Inside a sheet-steel door leaf, a rail near the top has two tasks: it stiffens the 2 mm skin, and it guides the upper locking rod. Each station has six such doors, so we need 360 a year.

x runs from the doorway's middle, y inward from the wall's outside, heights from the foundation.

- The skin's inner face is at y = -1 mm. Some leaves have louvres, which leave a plain band from 1958 to 2032.
- The rod is a flat bar, 20 mm wide and 4 mm thick, at y = 36.5 to 40.5, centred on x = 136.75.
- It slides 50 mm up and down. Its foot, at height 1375, swings 10 mm sideways on the way, so the rod tilts by about 1°.
- The other leaf's lip ends at x = -22, and the frame's lip begins at x = 928.
- Wind of 10 m/s puts about 130 N on the open leaf.

An angle does both jobs: one leg lies on the skin, the other stands off it, stiffens it, and reaches the rod. I fold it from 2 mm DC01, like the leaf that it is welded to.

The leg on the skin is about 30 mm high and lies at 1973 to 2004 mm, within the band between the louvres, so one rail fits every door. The standing leg reaches y = 51, which leaves 10 mm of metal beyond the rod. With all 130 N of wind at mid-length, 130 N x 835 mm / 4 on 1.3 cm³ gives about 20 MPa.

The guide is a slot of 20.6 x 4.6 mm in the standing leg, cut by the laser with the outline. It has 0.3 mm of play on each side, and in a leg only 2 mm thick the rod can tilt by its 1° without jamming.

The rail runs from x = 50 to 885, which clears the frame's lip by 43 mm.

The part in OpenSCAD (millimetres):

```openscad
// Top rail. z = 0 is the middle of the standing leg's thickness, 2003 above the foundation.

$fn = 96;

SHEET = 2;
FRAME_T = 3;
LEVER_AT = [112, 1350];
CAM_PIN_R = 35;
ROD_Y = 36.5;
ROD_W = 20;
ROD_T = 4;
RAIL_ENDS = [50, 885];
eps = 0.1;

function polar(radius, angle, about = [0, 0]) =
    about + radius * [cos(angle), sin(angle)];

function arc(radius, from, to, about) =
    let (n = ceil($fn * abs(to - from) / 360))
    [for (i = [0 : n]) polar(radius, from + (to - from) * i / n, about)];

CAM_PIN = polar(CAM_PIN_R, 45);  // of the upper rod

skin = SHEET - FRAME_T;

// Sheet bent to an angle. The inside radius is one thickness.
module profile() {
    bend = [skin + 2 * SHEET, SHEET / 2 - 2 * SHEET];
    polygon(concat(
        [[skin, -30]],
        arc(2 * SHEET, 180, 90, bend),
        [[skin + 52, SHEET / 2], [skin + 52, -SHEET / 2]],
        arc(SHEET, 90, 180, bend),
        [[skin + SHEET, -30]]
    ));
}

module rod_guide(pin) {
    translate([LEVER_AT[0] + pin[0], ROD_Y + ROD_T / 2])
        square([ROD_W + 0.6, ROD_T + 0.6], center = true);
}

difference() {
    translate([RAIL_ENDS[0], 0, 0])
        rotate([90, 0, 90])
            linear_extrude(RAIL_ENDS[1] - RAIL_ENDS[0])
                profile();

    translate([0, 0, -SHEET / 2 - eps])
        linear_extrude(SHEET + 2 * eps)
            rod_guide(CAM_PIN);
}
```
